Four quadcopter arms, 14 mm wide, meet under the body, and this part holds their roots up against the main plate 7 mm above it. A loose key, 16 mm wide, about 41 mm long and 7 mm thick, lies in the middle between the front and rear roots, and only this part keeps it from dropping out. Measured from the craft's centre, M3 screws come up through it at (±20, ±34.5) and (±12.6, ±29.3), two to an arm; their 5.7 mm heads stay below and the craft stands on them. The main plate's electronics screws have 5.7 mm heads in the same 7 mm gap, on a 30.5 mm square, and must come out without loosening the arms. A rotor lifts each arm with 42 N, 170.5 mm out from its outer screw, which presses the root down on this part. The yearly need is 2,000.

When a rotor lifts its arm, the root turns down and presses here with roughly 250 N, so this plate works nearly as hard as the one above. I choose 3 mm 7075-T6, routed from sheet and anodised.

It only has to cover the roots and the key between them, so it is 52 mm wide and about 87 mm long. The sides draw in to 46 mm between front and rear arms, and the ends are hollowed between the left and right ones, where nothing bears on it.

All eight arm screws pass through close 3.1 mm holes. In assembly the outer four stand up through the plate as pins, and the arms drop over them. Four 6.5 mm holes on the 30.5 mm square let the electronics screws' 5.7 mm heads through, so these screws come out while the arms stay clamped. There is an 8 mm hole in the middle.

The model, in CadQuery:

```python
"""Clamp plate."""

import math
import cadquery as cq

CLAMP_T = 3
M3_CLOSE = 3.1
ARM_COLUMN = (20, 34.5)
STACK_PITCH = 30.5
DRIVER_HOLE, CENTRE_HOLE = 6.5, 8
ARM_ANGLE = 35
ARM_SCREW_PITCH = 9
COS_ARM, SIN_ARM = math.cos(math.radians(ARM_ANGLE)), math.sin(math.radians(ARM_ANGLE))
ARM_NUT = (ARM_COLUMN[0] - ARM_SCREW_PITCH * COS_ARM, ARM_COLUMN[1] - ARM_SCREW_PITCH * SIN_ARM)
WAIST = [(26, -41, 5), (26, -28, 8), (23, -14, 30), (23, 14, 30), (26, 28, 8), (26, 41, 5)]
CLAMP_HALF = [(0, -37, 20), (16, -44, 5), *WAIST, (16, 44, 5), (0, 37, 20)]


def mirrored(half):
    """A whole outline from its +x half."""
    return [*half, *[(-x, y, r) for x, y, r in reversed(half) if x]]


def pair(x, y):
    return [(x, y), (-x, y)]


def four(x, y):
    return [*pair(x, -y), *pair(x, y)]


def blank(corners, thickness):
    """A plate within straight lines, each corner rounded by its own radius."""
    body = cq.Workplane("XY").polyline([c[:2] for c in corners]).close().extrude(thickness)
    for x, y, r in corners:
        corner = cq.selectors.NearestToPointSelector((x, y, thickness / 2))
        body = body.edges("|Z").edges(corner).fillet(r)
    return body


CLAMP_HOLES = [*four(*ARM_COLUMN), *four(*ARM_NUT)]

plate = (
    blank(mirrored(CLAMP_HALF), CLAMP_T)
    .faces(">Z")
    .workplane(origin=(0, 0, 0))
    .hole(CENTRE_HOLE)
    .rarray(STACK_PITCH, STACK_PITCH, 2, 2)
    .hole(DRIVER_HOLE)  # the stack screws pass here
    .pushPoints(CLAMP_HOLES)
    .hole(M3_CLOSE)
)

result = plate
```
